The upper half of an exoskeleton's back carries both arms and the electronics, and moves 15 degrees each way on a spherical bearing (26 mm outside, outer ring 9 wide) whose centre is the datum; the bearing's fork has cheeks 22.4 mm apart and a floor 18.6 below, which should end the travel. It takes, as distances out to each side and up, a spring yoke on M5 at 9/50, a box on M4 at 27/147 and 27/177, and arm carriers on M6 at 58/154, 58/182 and 76/168, all behind; in front, a back plate on M4 at 9/75, 9/90, 9/105, 9/120, 38/172 and 10/186. The hands' load bends it forward with 63 N m, which the yoke takes out again; 40 a year.

All the neighbours bolt to two parallel faces, so this is a flat 14 mm piece milled from 6061-T6.

The stem is 30 mm wide. It is weakest at the yoke's two M5 holes, where 20 mm are left: 63,000 / (20 × 14²/6) = 96 MPa, well under half of yield. Above, it spreads to a head 168 mm wide for the arm carriers, with a 32 mm hole between the screws to save mass.

The eye makes the stops. Its underside lies 17 mm below the centre, and from 8.4 mm out it rises at 15° to each side, so at full sideways lean a flat, not a corner, lands on the fork's floor. Fore and aft, the 14 mm thickness meets the cheeks at about the same angle.

The bearing's seat is 0.03 mm under size for a press fit and ends on a 2.5 mm shoulder.

CAD program (CadQuery, mm):

```python
"""Upper spine: y points up and z forward; z = 0 is the rear face, and the bearing's centre lies at (0, 0, 7)."""

from math import cos, radians, sin, tan
import cadquery as cq

RIGHT, LEFT = -1, 1
SIDES = (RIGHT, LEFT)
SPINE_RANGE = 15
LEAD = 0.4  # lead-in of bores and shaft ends
RING_PRESS = 0.03
FORK_FLOOR = 18.6
EYE_R, UPPER_T = 17, 14
BALL_OD = 26
BALL_RING = 9
BALL_SEAT = BALL_OD - RING_PRESS
ANCHOR_UP = 36
YOKE_SCREWS = (-9, 9)
YOKE_SCREW_Y = 14
BACK_SCREWS = [(x, z) for x in (-9, 9) for z in (75, 90, 105, 120)] + [(-38, 172), (38, 172), (-10, 186), (10, 186)]
OUTRIGGER_SCREWS = [(58, 182), (58, 154), (76, 168)]
BOX_Z = 162
BOX_SCREWS = [(x, y) for x in (-27, 27) for y in (-15, 15)]


heel = (FORK_FLOOR - EYE_R * cos(radians(SPINE_RANGE))) / sin(radians(SPINE_RANGE))  # the flats beyond it end the sideways lean
# corners (x, y, radius) of the +x half
corners = [
    (EYE_R, -EYE_R + (EYE_R - heel) * tan(radians(SPINE_RANGE)), 1),
    (EYE_R, 14, 6),
    (15, 22, 10),
    (15, 122, 10),
    (84, 146, 5),
    (84, 192, 5),
]
half = [(heel, -EYE_R)] + [(x, y) for x, y, _ in corners]

spine = (
    cq.Workplane("XY")
    .polyline(half + [(-x, y) for x, y in reversed(half)])
    .close()
    .moveTo(0, 158)
    .circle(16)
    .extrude(UPPER_T)
)
for x, y, radius in corners:
    for s in SIDES:
        spine = spine.edges(cq.selectors.NearestToPointSelector((s * x, y, UPPER_T / 2))).fillet(radius)

spine = (
    spine.faces(">Z")
    .workplane(origin=(0, 0, UPPER_T))
    .cboreHole(BALL_OD - 2, BALL_SEAT, (UPPER_T + BALL_RING) / 2)
    .edges(cq.selectors.NearestToPointSelector((0, 0, UPPER_T)))
    .chamfer(LEAD)
)
spine = (
    spine.faces(">Z")
    .workplane(origin=(0, 0, UPPER_T))
    .pushPoints(BACK_SCREWS + [(x, BOX_Z + y) for x, y in BOX_SCREWS])
    .hole(4)
    .pushPoints([(x, ANCHOR_UP + YOKE_SCREW_Y) for x in YOKE_SCREWS])
    .hole(5)
    .pushPoints([(s * x, z) for s in SIDES for x, z in OUTRIGGER_SCREWS])
    .hole(6)
)

result = spine
```
